A toy astronaut shows a picture card in its visor, and lamps inside make its head glow. This part is the front of the head's outer skin.

- Datum: centreline, middle plane, height above the soles.
- Card 60 x 0.5 mm, pushed down through the crown 1.4 to 2.6 ahead of the middle plane, often crooked. The crown must stay below 132.
- A visor frame centred at height 86.3 presses on the skin 15 ahead of the middle plane; the support behind is at 13. Through the skin pass its tunnel, 54.2 x 58.6 with a 0.7 root radius, and eight 2.6 mm pegs at (±29.1, ±12), (±6, 31.8) and (±12, -31) from its centre.
- Lower edge follows the suit's seam, from 49.7 at the centre to 64.8 at the sides, where the suit is 97.6 wide.
- Ear lugs 6.6 x 2.1 enter on the middle plane. They slope down inward at 6 degrees, to height 86.6 at 41.8 from the centreline, and so cross the skin at about 87.2.
- The head's rear half meets this part on the middle plane. Its four tongues, two a side, reach 1.4 ahead of that plane, 1.05 to 1.97 under the outside, at heights 71 to 82 and 93 to about 114.
- Survives a 0.85 m drop. 100,000 a year.

Light has to pass through a skin that also gets dropped, so it is smoke-tinted polycarbonate with a diffuser, injection moulded. The frame and its support leave 2 mm, and that is the wall everywhere but at four rebates in the rear rim. These are 1.5 mm deep, take the rear half's tongues and leave 0.8 to 0.95 mm of wall outside them.

The part is drawn straight to the front. The card slot and ear notches are open at the rear rim, so they need no slides. The slot is 74 mm long and 3 mm wide, against a 60 mm card, and its front edge flares by another 0.8 mm to catch a crooked one. Its ends lean 5 degrees so that the mould's steel shuts without rubbing.

The visor window clears the tunnel by at least 0.25 mm a side, and the peg holes are 2.85 mm. A 0.5 mm chamfer round the window clears the tunnel's root radius and leads the frame in; the peg holes have 0.35 mm. The lower edge keeps 0.1 mm from the suit.

The part in FreeCAD (millimetres):

```python
"""Helmet front."""

import math
import FreeCAD as App
import Part
from FreeCAD import Vector

HEIGHT = 130
FLANK = [(42.1, 13, 27.6, 13.3), (43.4, 20, 29.2, 21), (45.9, 34, 32.2, 35.5), (47.7, 48, 34.2, 49), (48.8, 62, 35.3, 62.5),
         (48.8, 76, 35.3, 75.5), (47.9, 90, 34.5, 88.5), (45.9, 102, 32.9, 99), (42.4, 111.3, 30.5, 106), (36.8, 118.8, 27, 111.3),
         (29.5, 124.1, 22.5, 114.8), (17.8, 128.3, 14.5, 117.4), (0, HEIGHT, 0, 118.5)]
ARCH = [(10.3, 13, 24.8, 13.3), (9.4, 15.8, 21.5, 19.5), (7.6, 17.8, 15.5, 24.2), (4.3, 19.4, 7.8, 26.3), (0, 20.1, 0, 26.8)]
SEAM = [(0, 49.7), (11, 50), (19.8, 51.5), (24.2, 53.6), (28.6, 57.4), (33, 61.2), (37.4, 63.4), (43, 64.5), (52, 64.8)]
DEPTH = 15
PAST = 0.6  # each half is widest this far past the parting, which gives its rim draft
WALL = 2
PLAY = 0.1
DRAFT = 1
HELMET_EDGE_R = 0.9
ROOT_R, SHUT_OFF = 0.7, 5  # the radius in corners between walls, and the lean of steps in a rim
LIP_H, LIP_W = 1.5, 0.95  # half-lap between front and rear
VISOR_Z = 86.3
VISOR = (31.6, 33.8, 105, 15.5)
VISOR_BAND = 5.8
TUNNEL_WALL = 1.4
PEG_D = 2.6
VISOR_PEGS = [(way * x, z) for way in (-1, 1) for x, z in ((29.1, -12), (29.1, 12), (6, 31.8), (12, -31))]
EAR_X, EAR_Z, EAR_TILT = 41.8, 86.6, 6
EAR_LUG_W, EAR_LUG_T = 6.6, 2.1
SLOT_L, SLOT_W, SLOT_FLARE = 74, 3, 0.8
LEAD_IN = 0.35


def lean(length, angle=DRAFT):
    return abs(length) * math.tan(math.radians(angle))


def outline(y, inset=0.0, share=0.0):
    """The closed outline through mirrored rows, moved in by inset, then by a share of the way left to the flat."""
    curves = []
    for k, rows in enumerate((FLANK, ARCH)):
        whole = [*rows, *((-x, z, -fx, fz) for x, z, fx, fz in rows[-2::-1])][::-1 if k else 1]
        points = []
        for x, z, fx, fz in whole:
            way = Vector(fx - x, 0, fz - z)
            move = inset + (way.Length - inset) * share
            points.append(Vector(x, y, z) + way * (move / way.Length))
        run = [0.0]
        for a, b in zip(whole, whole[1:]):
            run.append(run[-1] + math.dist(a[:2], b[:2]))
        curve = Part.BSplineCurve()
        curve.interpolate(Points=points, Parameters=run)
        curves.append(curve)
    flank, arch = curves
    return Part.Wire([
        flank.toShape(),
        Part.makeLine(flank.EndPoint, arch.StartPoint),
        arch.toShape(),
        Part.makeLine(arch.EndPoint, flank.StartPoint),
    ])


def pillow(rim_y, depth, inset):
    """A flat face at that depth, with a quarter ellipse from it to the outline."""
    turns = [math.radians(a) for a in (0, 14, 29, 43, 58, 72, 86)]
    rise = (inset - depth - rim_y) / math.sin(turns[-1])
    sections = [outline(rim_y + rise * math.sin(t), inset, 1 - math.cos(t)) for t in turns]
    return Part.makeLoft(sections, True, False, False, 8)


def skin(inset=0.0):
    """Head, trunk and legs of one half, or a surface that lies inset under them."""
    return pillow(PAST, DEPTH, inset)


def band(inset, y0, y1):
    """The outline at an inset, drawn straight from y0 to y1."""
    return Part.Face(outline(y0, inset)).extrude(Vector(0, y1 - y0, 0))


def below_seam(rise=0.0):
    """All that lies under the helmet's seam, raised by rise."""
    y = 3
    points = [Vector(-x, y, z + rise) for x, z in SEAM[:0:-1]] + [Vector(x, y, z + rise) for x, z in SEAM]
    seam = Part.BSplineCurve()
    seam.interpolate(points)
    first, last = points[0], points[-1]
    rest = Part.makePolygon([last, Vector(90, y, last.z), Vector(90, y, -40), Vector(-90, y, -40), Vector(-90, y, first.z), first])
    profile = Part.Face(Part.Wire([seam.toShape(), *rest.Edges]))
    return profile.extrude(Vector(0, -60, -lean(60)))


def cushion(size, at, y, grow=0.0):
    """A rounded rectangle with bowed sides."""
    w, h, bow, corner = (s + grow for s in size)
    sag_w, sag_h = h * h / (2 * bow), w * w / (2 * bow)
    # radii and centres of the bowed sides
    side_r = ((h - sag_h) ** 2 + sag_w ** 2) / (2 * sag_w)
    top_r = ((w - sag_w) ** 2 + sag_h ** 2) / (2 * sag_h)
    side_c, top_c = Vector(w - side_r, 0, 0), Vector(0, 0, h - top_r)
    # the corner's centre lies at side_r - corner from one and top_r - corner from the other
    span = top_c - side_c
    gap = span.Length
    along = ((side_r - corner) ** 2 - (top_r - corner) ** 2 + gap ** 2) / (2 * gap)
    up = math.sqrt((side_r - corner) ** 2 - along ** 2)
    centre = side_c + span * (along / gap) + Vector(-span.z, 0, span.x) * (up / gap)
    a = side_c + (centre - side_c) * (side_r / (side_r - corner))
    b = top_c + (centre - top_c) * (top_r / (top_r - corner))
    outward = (a - centre) + (b - centre)
    m = centre + outward * (corner / outward.Length)

    def put(p, i=1, j=1):
        return Vector(at[0] + i * p.x, y, at[1] + j * p.z)

    right, top = Vector(w, 0, 0), Vector(0, 0, h)
    arcs = [
        (put(a, 1, -1), put(right), put(a)),
        (put(a), put(m), put(b)),
        (put(b), put(top), put(b, -1, 1)),
        (put(b, -1, 1), put(m, -1, 1), put(a, -1, 1)),
        (put(a, -1, 1), put(right, -1, 1), put(a, -1, -1)),
        (put(a, -1, -1), put(m, -1, -1), put(b, -1, -1)),
        (put(b, -1, -1), put(top, 1, -1), put(b, 1, -1)),
        (put(b, 1, -1), put(m, 1, -1), put(a, 1, -1)),
    ]
    return Part.Face(Part.Wire([Part.Arc(*arc).toShape() for arc in arcs]))


def post(at, d, y0, y1):
    """A round post along y, d across."""
    return Part.makeCylinder(d / 2, y1 - y0, Vector(at[0], y0, at[1]), Vector(0, 1, 0))


ON_EAR = [App.Placement(Vector(way * EAR_X, 0, EAR_Z), App.Rotation(Vector(0, 1, 0), way * (90 - EAR_TILT))) for way in (1, -1)]


def rounded_seam(solid, radius):
    """Rounds the outer edge along the helmet's seam."""
    edges = [e for e in solid.Edges if e.BoundBox.ZMax < 70 and e.BoundBox.YMin < 0]
    return solid.makeFillet(radius, edges)


def helmet():
    """One half of the helmet, bare."""
    shell = rounded_seam(skin().cut(below_seam(PLAY)).Solids[0], HELMET_EDGE_R)
    shell = shell.cut(skin(WALL))
    return shell.cut(Part.makeBox(400, 200, 400, Vector(-200, 0, -140)))


def half_lap(zones):
    """The rebate of a front half, within zones (x0, x1, z0, z1)."""
    ring, more = band(LIP_W, -LIP_H, 1), 0.3
    boxes = [Part.makeBox(x1 - x0 + 2 * more, 8, z1 - z0 + 2 * more, Vector(x0 - more, -4, z0 - more)) for x0, x1, z0, z1 in zones]
    return [piece for box in boxes for piece in ring.common(box).Solids]


HELMET_LAP = [(*xs, *zs) for xs in ((-50, -39.5), (39.5, 50)) for zs in ((71, 82), (93, 120))]


def tunnel_window(y0, y1):
    face = cushion(VISOR, (0, VISOR_Z), y0, TUNNEL_WALL + 0.15 - VISOR_BAND)
    return face.extrude(Vector(0, y1 - y0, 0))


def lifted(places, z):
    return [(x, dz + z) for x, dz in places]


def ear_notches():
    """Where the ears' lugs pass through the seam."""
    lug = Part.makeBox(EAR_LUG_W + 0.6, EAR_LUG_T + 0.4, 6, Vector(-EAR_LUG_W / 2 - 0.3, -EAR_LUG_T / 2 - 0.2, 3.2))
    return [lug.transformed(place.toMatrix()) for place in ON_EAR]


def card_slot():
    """The notch in the crown, with its flared front edge; its ends lean, so that it is SLOT_L long at the parting."""
    reach = SLOT_W + SLOT_FLARE + 0.2
    flare = Part.makeLoft([outline(y, inset) for y, inset in ((-SLOT_W, SLOT_FLARE + 0.4), (-SLOT_W - 3, SLOT_FLARE - 2.6))], True, True)
    back = SLOT_L / 2 + lean(reach, SHUT_OFF)
    front = SLOT_L / 2 - lean(reach, SHUT_OFF)
    plan = Part.makePolygon([
        Vector(-front, -reach, 112), Vector(front, -reach, 112),
        Vector(back, reach, 112), Vector(-back, reach, 112), Vector(-front, -reach, 112),
    ])
    slot = Part.Face(plan).extrude(Vector(0, 0, 40))
    slot = slot.makeFillet(1, [e for e in slot.Edges if e.BoundBox.ZLength > 39])
    return slot.cut(flare)


def front_openings(half):
    """The closed openings in the flat front face, the longest first."""
    face = min(half.Faces, key=lambda f: f.CenterOfMass.y)
    outer = face.OuterWire
    return sorted((w for w in face.Wires if not w.isSame(outer)), key=lambda w: w.Length, reverse=True)


def make_helmet_front():
    half = helmet()
    for tool in [*half_lap(HELMET_LAP), *ear_notches()]:
        half = half.cut(tool)
    half = half.cut(card_slot())
    for tool in [tunnel_window(-16, -11), *(post(at, PEG_D + 0.25, -16, -11) for at in lifted(VISOR_PEGS, VISOR_Z))]:
        half = half.cut(tool)
    half = half.Solids[0]
    window = front_openings(half)[0]
    half = half.makeChamfer(ROOT_R - 2 * PLAY, window.Edges)  # these lead the visor frame in, and clear the roots of its tunnel and pegs
    holes = front_openings(half)[1:]
    half = half.makeChamfer(LEAD_IN, [edge for hole in holes for edge in hole.Edges])
    return half.Solids[0]


result = make_helmet_front()
Part.show(result)
```
